This is the inner length of a drone's left aileron, with the point where its servo drives it. Datum: the hinge line; spans count from the aircraft's centreline.

- Span: a wing rib ends at 234.4 mm, and the middle hinge's rib starts at 470. The outer length of the aileron is glued on there.
- Hinge: a 3 mm carbon rod right through, fixed to the aileron.
- The wing's closing web is 12 mm ahead of the hinge; the skins end 5 to 6 mm ahead.
- The wing's trailing edge is 71 mm behind the hinge at the inner end, 54 at the outer, and 2.5 mm below it.
- Travel: 22 degrees up, 28 down.
- A 2 mm pushrod runs above the surface at 439 mm; its bent leg points inboard to 429, 14 mm above the hinge.
- The upper skin is slotted for horn and pushrod from 427.5 to 442.5 mm. A hood over them leaves 19 mm of room above the hinge.
- The servo can stall at 0.6 N m.
- 60 a year, as light as practical.

Light and hollow, with a horn on top and a bore from end to end: sintered PA12 does it in one piece. The walls are 0.8 mm, and two inner bulkheads keep the skin from twisting. A slot through bulkheads and ends lets the loose powder out.

The nose is round about the hinge, 8 mm in radius at the inner end and about 6.3 at the outer, so the gap to the wing hardly changes as the surface moves. Two flats run back to a 0.9 mm trailing edge. The bore is 3.12 mm, for the rod and its glue.

The horn is 2 mm thick and stands at 433.5 to 435.5 mm, in the middle of the pushrod's leg. At stall the rod pulls 0.6 / 0.014 = 43 N, which bears on the eye at 43 / (2 x 2) = 11 MPa. The eye is reamed to 2.03 mm after sintering, because play there shows directly at the surface.

The horn stands on a third inner bulkhead, 2 mm thick, in one piece with it and with the same slot and bore. On the 0.8 mm skin alone its root would be too weak. The eye is 7.4 mm above that skin, so at stall the horn tips with 43 x 7.4 = 320 N mm. Even a round foot as wide as the root is long, 9.4 mm, would bend the skin at about 0.95 x 320 / (4.7 x 0.8 x 0.8) = 100 MPa, and sintered PA12 breaks near 48. The bulkhead takes this load in its own plane, and the horn's root bends at only 6 x 320 / (2 x 9.4 x 9.4) = 11 MPa.

CAD program (CadQuery, mm):

```python
"""Inner aileron L.

x runs along the span from the aircraft's centreline, and this aileron lies at -x; y runs aft and z up.
The hinge line is at y = 596, z = 2.5.
"""

import math
import cadquery as cq

BOND = 0.12
WING = [(60, 396, 678), (260, 401, 665), (410, 410, 654), (560, 423, 643), (690, 441, 635), (785, 459, 631),  # span, leading edge, trailing edge
        (865, 484, 628), (934, 519, 626), (975, 551, 624), (992, 572, 619), (1000, 586, 613)]
AILERON_IN, AILERON_MID, AILERON_OUT, AILERON_HINGE, AILERON_NOSE = 235, 470, 775, (596, 2.5), (8, 4.2)
FLAP_WALL = 0.8
HINGE_ROD = 3
EYE_PLAY = 0.03
AILERON_SERVO_X = 426
HORN = 14
HORN_FACE = 9.5
HORN_T = 2
LINK_D = 2


def steps(first, last, count):
    return [first + (last - first) * k / count for k in range(count + 1)]


def row_at(rows, at):
    """The sizes at one place, on smooth curves through the rows that never overshoot them."""
    k = max(0, min(len(rows) - 2, sum(row[0] <= at for row in rows) - 1))
    step = rows[k + 1][0] - rows[k][0]
    t = (at - rows[k][0]) / step

    def slope(i, c):
        p, q = ((rows[j + 1][c] - rows[j][c]) / (rows[j + 1][0] - rows[j][0]) for j in (max(i - 1, 0), min(i, len(rows) - 2)))
        return 2 * p * q / (p + q) * step if p * q > 0 else 0

    return [(1 - t) ** 2 * ((1 + 2 * t) * rows[k][c] + t * slope(k, c)) + t * t * ((3 - 2 * t) * rows[k + 1][c] + (t - 1) * slope(k + 1, c))
            for c in range(1, len(rows[0]))]


def flap_section(rows, x, hinge, radius, inset=0):
    """A control surface: a round nose about its hinge and two flats to the trailing edge."""
    centre, tail = cq.Vector(x, *hinge), cq.Vector(x, row_at(rows, x)[1], 0)
    way, length = (tail - centre).normalized(), (tail - centre).Length
    up, lean = cq.Vector(0, -way.z, way.y), (radius - 0.45) / length
    r, end = radius - inset, centre + way * (length - (inset / lean if inset else 0))
    top, bottom = (centre + way * (r * lean) + up * (side * r * math.sqrt(1 - lean * lean)) for side in (1, -1))
    corners = [bottom, end - up * 0.45, end + up * 0.45, top]
    return cq.Wire.assembleEdges([cq.Edge.makeThreePointArc(top, centre - way * r, bottom),
                                  *(cq.Edge.makeLine(a, b) for a, b in zip(corners, corners[1:]))])


def flap(rows, hinge, radius_at, first, last, bays, pin, horn):
    """A hollow control surface with bulkheads, bored for its hinge rod and for the powder to run out."""
    def length(a, b, inset):
        sections = [flap_section(rows, x, hinge, radius_at(x), inset) for x in (a, b)]
        return cq.Workplane(obj=cq.Solid.makeLoft(sections, True))

    walls = steps(first + FLAP_WALL * 2 - 0.6, last - 1, bays)
    part = length(first, last, 0)
    for a, b in zip(walls, walls[1:]):
        part = part.cut(length(a + 0.6, b - 0.6, FLAP_WALL))
    part = part.union(length(horn, horn + HORN_T, FLAP_WALL / 2))  # a bulkhead under the horn, which the skin alone can't hold

    ends = cq.Workplane("YZ", origin=(first - 1, 0, 0))
    rod = ends.moveTo(*hinge).circle((pin + BOND) / 2).extrude(last - first + 2)
    drain = ends.moveTo(hinge[0] + 8, hinge[1] * 0.8).slot2D(7, 3.2).extrude(last - first + 2)
    return part.cut(rod).cut(drain)


def flap_horn(x, hinge, radius):
    """The horn on a control surface, with the eye for its pushrod; x is its inboard face."""
    return (
        cq.Workplane("YZ", origin=(x, *hinge))
        .polyline([(-0.5, radius * 0.6), (10, radius * 0.45), (2.5, HORN + 0.7), (-2.6, HORN)]).close()
        .extrude(HORN_T)
        .moveTo(0, HORN).circle(2.7).extrude(HORN_T)
        .moveTo(0, HORN).circle((LINK_D + EYE_PLAY) / 2).cutBlind(HORN_T)
    )


def aileron_nose(x):
    return AILERON_NOSE[0] + (AILERON_NOSE[1] - AILERON_NOSE[0]) * (x - AILERON_IN) / (AILERON_OUT - AILERON_IN)


def make_inner_aileron_r():
    """An aileron is sintered in two lengths that meet at its middle hinge."""
    horn = AILERON_SERVO_X + HORN_FACE - HORN_T
    aileron = flap(WING, AILERON_HINGE, aileron_nose, AILERON_IN, AILERON_MID - 0.3, 3, HINGE_ROD, horn)
    return aileron.union(flap_horn(horn, AILERON_HINGE, aileron_nose(horn)))


result = make_inner_aileron_r().mirror("YZ")
```
